The hub joins a rubber tyre to the output shaft of a small gearmotor on an indoor robot car; 12,000 are needed a year. All sizes in mm from the wheel's middle plane, z outwards.

- Shaft: 3 diameter, ending at z = 5.9. From z = −2.1 outwards it has a flat that leaves 2.5.
- Gearbox: 12 × 10, from z = −4 inwards, with a 3.9 bush ending at −3.4. Its clamp ends at z = −10.6.
- Tyre: two beads of 26.2 free bore, each between 4.5 and 6.7 from the middle plane; between them it is hollow to 36.8 diameter. It must not creep sideways.
- Torque up to 59 N mm, with the motor stalled on full cells; wheel load 1.8 N.
- The wheel pushes on by hand and stays on without a screw. The tyre can be changed.

To sit close to the gearbox, the hub is a cup: a 1.2 mm face on the outside and a 27 mm rim that runs back over the gearbox to z = −8.7. Six spokes stiffen the face.

It is moulded in ABS. A 6.2 mm boss holds the shaft in a D-shaped bore. The bore itself is free by 0.1 mm. Five small crush ribs round the rest of the bore press the shaft against the flat and keep the wheel on. At full torque half the flat carries 59 / 0.56 = 105 N over 8 × 1.1 mm, about 12 MPa, which ABS stands easily.

The 27 mm rim stretches the beads by 3%. Between them a 29.6 mm ring and twelve ribs fill the space from −4.5 to 4.5, so neither bead can creep inwards. The mould parts at that ring, where the tyre hides the gate mark.

The model, in FreeCAD:

```python
"""Wheel hub. The wheel's middle plane is z = 0, its outer face +z."""

import math
import FreeCAD as App
import Part
from FreeCAD import Vector

DRAFT = 0.6  # degrees, on ribs and in pockets
LEAD_IN = 0.3
SHAFT_D = 3
SHAFT_FLAT = 2.5
RIM_R, RIM_HALF, HUB_WALL = 13.5, 6.7, 1.6
BEAD_Z, BEAD_RIB_R, BEAD_RING_T, HUB_TEETH, TOOTH_H = 4.5, 14.8, 1.5, 12, 2
BOSS_D, BOSS_END = 6.2, -2.6
FACE_DISH, FACE_RING_R, POINTER_R, POINTER_W = 0.4, 3.7, 7.3, 0.8
HUB_PLAY, HUB_PRESS, CRUSH_RIBS, CRUSH_D = 0.1, 0.2, 5, 0.5  # on the diameter: the bore is free, its ribs are tight
RIB_T = 1.2


def slope(degrees):
    return math.tan(math.radians(degrees))


def slot(y1, y2, r, z):
    return Part.Wire([
        Part.LineSegment(Vector(r, y1, z), Vector(r, y2, z)).toShape(),
        Part.Arc(Vector(r, y2, z), Vector(0, y2 + r, z), Vector(-r, y2, z)).toShape(),
        Part.LineSegment(Vector(-r, y2, z), Vector(-r, y1, z)).toShape(),
        Part.Arc(Vector(-r, y1, z), Vector(0, y1 - r, z), Vector(r, y1, z)).toShape(),
    ])


def tapered_bar(x, z, length, width, height, taper):
    wires = []
    for h in (0, height):
        inset = abs(h) * slope(taper)
        a, b = length / 2 - inset, width / 2 - inset
        wires.append(Part.makePolygon([Vector(x + i * a, j * b, z + h)
                                       for i, j in ((-1, -1), (1, -1), (1, 1), (-1, 1), (-1, -1))]))
    return Part.makeLoft(wires, True, True)


def polar(shape, count):
    return [shape.rotated(Vector(0, 0, 0), Vector(0, 0, 1), i * 360 / count) for i in range(count)]


ring, web, bore = BEAD_RING_T - BEAD_Z, RIM_HALF - HUB_WALL, SHAFT_D + HUB_PLAY
inner = RIM_R - HUB_WALL

profile = [
    (0, BOSS_END), (BOSS_D / 2 - (web - BOSS_END) * slope(DRAFT), BOSS_END), (BOSS_D / 2, web),
    (inner - 0.1, web), (inner + 0.1, -RIM_HALF - TOOTH_H),
    (RIM_R - 0.25, -RIM_HALF - TOOTH_H), (RIM_R - 0.04, -RIM_HALF), (RIM_R, -BEAD_Z),
    (BEAD_RIB_R, -BEAD_Z), (BEAD_RIB_R - 0.05, ring), (RIM_R, ring),
    (RIM_R - (RIM_HALF - ring) * slope(DRAFT), RIM_HALF), (inner, RIM_HALF),
    (inner - FACE_DISH, RIM_HALF - FACE_DISH),
    (FACE_RING_R + 0.2, RIM_HALF - FACE_DISH), (FACE_RING_R - 0.2, RIM_HALF), (0, RIM_HALF),
]
outline = Part.makePolygon([Vector(x, 0, z) for x, z in profile + profile[:1]])
hub = Part.Face(outline).revolve(Vector(0, 0, 0), Vector(0, 0, 1), 360)

# a pointer opposite the bore's flat
pointer_h = FACE_DISH + 0.15
y1 = -POINTER_R + POINTER_W / 2
y2 = -(bore / 2 + 0.1) - POINTER_W / 2
pointer = Part.makeLoft([
    slot(y1, y2, POINTER_W / 2, RIM_HALF - FACE_DISH),
    slot(y1, y2, POINTER_W / 2 - pointer_h * slope(10), RIM_HALF - FACE_DISH + pointer_h),
], True, True)

# ribs between the tyre's beads
ribs = polar(tapered_bar(BEAD_RIB_R - 1.15, ring, 2, RIB_T, BEAD_Z - ring, DRAFT), HUB_TEETH)

# spokes behind the face
spokes = polar(tapered_bar((inner + BOSS_D / 2) / 2, web, inner - BOSS_D / 2 + 1, 1.1, -2.5, 1), 6)
hub = hub.multiFuse([pointer] + ribs + spokes).removeSplitter()

# gaps between the teeth on the inner edge
gap = Part.makeBox(2 * HUB_WALL, 3, TOOTH_H,
                   Vector(RIM_R - HUB_WALL / 2 - HUB_WALL, -1.5, -RIM_HALF - TOOTH_H))
hub = hub.cut(polar(gap, HUB_TEETH))

# D bore for the N20's 3 mm shaft: the flat carries the torque
d_bore = Part.makeCylinder(bore / 2, RIM_HALF - BOSS_END, Vector(0, 0, BOSS_END))
d_bore = d_bore.cut(Part.makeBox(SHAFT_D, SHAFT_D, RIM_HALF - BOSS_END + 2,
                                 Vector(-SHAFT_D / 2, SHAFT_FLAT - SHAFT_D / 2, BOSS_END - 1)))
hub = hub.cut(d_bore)

# crush ribs push the shaft against the flat and hold the wheel on
crush_r = (SHAFT_D - HUB_PRESS + CRUSH_D) / 2
crush_ribs = []
for i in range(CRUSH_RIBS):
    angle = math.radians(150 + i * 240 / (CRUSH_RIBS - 1))
    crush_ribs.append(Part.makeCylinder(
        CRUSH_D / 2, RIM_HALF - BOSS_END - 1,
        Vector(crush_r * math.cos(angle), crush_r * math.sin(angle), BOSS_END + 1)))
hub = hub.multiFuse(crush_ribs).removeSplitter()

hub = hub.cut(Part.makeCone(bore / 2 + LEAD_IN, bore / 2 - 0.7, 0.7 + LEAD_IN, Vector(0, 0, BOSS_END)))

result = hub.removeSplitter()
Part.show(result)
```
